- Hangs one wheel's gear motor under the base plate of a small robot car. 1,500 a year.
- Datum: the axle at the gearbox's front face; z outward to the wheel, y up, x across, mm.
- Base plate: underside at y = 33, M3 holes at x ±14.5, z -7 and -30.
- Gearbox: 37 across, centred at y = 7, behind z = 0. Six M3 threads, 3.8 deep, on a 31 circle about its centre, the first toward +x. Its boss, 12 across and 6 high, is on the axle.
- A post's screw head, 5.6 across, sits under the plate at z -33.8, x 2.2 to either side.
- The wheel's hub starts at z = 7.
- Floor at y = -29; keep 12 clear of it.
- Load: 20 N upward at z = 33.
- The motor must come out with the bracket in place.

One bend joins the two faces this bracket needs, so it is laser-cut from 2 mm DC01, bent and zinc-plated. The worst bending is at the outer plate screws: 20 x (33 + 7) = 800 N mm. Across 40 mm less two holes that is 36 MPa, far below the steel's yield.

The foot runs inward over the gearbox. Its underside is 5.5 mm above the gearbox, enough for M3 heads 2.4 high. Those screws go in before the motor, which then slides in from behind and can leave the same way.

The web follows the gearbox at a 20 mm radius and ends 16 mm over the floor. Its boss hole is 12.4, so the boss centres the motor. The six screw holes are 3.4.

A notch 13 wide in the foot's end clears the post's screw head by 1.5 mm, whichever side it is on, so one bracket fits all three places.

The model, in CadQuery:

```python
"""Motor bracket. Origin on the axle at the gearbox's front; z runs out along the axle, y up."""

import math
import cadquery as cq

CLEAR = {2: 2.4, 2.5: 2.9, 3: 3.4, 4: 4.5}  # ISO 273 clearance holes, medium


def turned(point, angle):
    c, s = math.cos(math.radians(angle)), math.sin(math.radians(angle))
    return (point[0] * c - point[1] * s, point[0] * s + point[1] * c)


def shifted(points, by):
    return [(x + by[0], y + by[1]) for x, y in points]


WHEEL_D = 58
MOTOR_FACE_R = 128  # middle of the robot to the gearbox's front
GEARBOX_OFF = 7
GEARBOX_SCREWS = shifted([turned((31 / 2, 0), 60 * k) for k in range(6)], (0, GEARBOX_OFF))  # M3 on a 31 circle
BOSS_D = 12
AXLE_Z = WHEEL_D / 2
BRACKET_W, BRACKET_T = 40, 2
BRACKET_BEND_R = 1.5
BRACKET_ROWS, BRACKET_SPAN = (98, 121), 29  # its screws: from the middle of the robot, and across
BRACKET_END_R = 92
BRACKET_NOTCH_R, BRACKET_NOTCH_W, BRACKET_CORNER = 94, 13, 3  # clears a deck post's screw
BASE_Z = 62

top, inner = BASE_Z - AXLE_Z, BRACKET_END_R - MOTOR_FACE_R
under, r = top - BRACKET_T, BRACKET_BEND_R

# the bent strip: web, bend and foot, seen from the side
bracket = (
    cq.Workplane("YZ")
    .moveTo(GEARBOX_OFF, 0)
    .lineTo(under - r, 0)
    .tangentArcPoint((r, -r))
    .lineTo(under, inner)
    .lineTo(top, inner)
    .lineTo(top, -r)
    .tangentArcPoint((-(r + BRACKET_T), r + BRACKET_T))
    .lineTo(GEARBOX_OFF, BRACKET_T)
    .close()
    .extrude(BRACKET_W / 2, both=True)
    .edges("|Y")
    .edges("<Z")
    .fillet(BRACKET_CORNER)
)

# the web, round about the gearbox
web_end = (
    cq.Workplane("XY")
    .moveTo(-BRACKET_W / 2, GEARBOX_OFF)
    .threePointArc((0, GEARBOX_OFF - BRACKET_W / 2), (BRACKET_W / 2, GEARBOX_OFF))
    .close()
    .extrude(BRACKET_T)
)
web_holes = (
    cq.Workplane("XY")
    .circle((BOSS_D + 0.4) / 2)
    .pushPoints(GEARBOX_SCREWS)
    .circle(CLEAR[3] / 2)
    .extrude(BRACKET_T)
)

# the foot's notch and screw holes
foot = cq.Workplane("XZ", origin=(0, top, 0))
notch = (
    foot.pushPoints([(0, inner)])
    .slot2D(2 * (BRACKET_NOTCH_R - BRACKET_END_R) + BRACKET_NOTCH_W, BRACKET_NOTCH_W, 90)
    .extrude(BRACKET_T)
)
foot_holes = (
    foot.pushPoints([(side * BRACKET_SPAN / 2, row - MOTOR_FACE_R) for side in (-1, 1) for row in BRACKET_ROWS])
    .circle(CLEAR[3] / 2)
    .extrude(BRACKET_T)
)

result = bracket.union(web_end).cut(web_holes).cut(notch).cut(foot_holes)
```
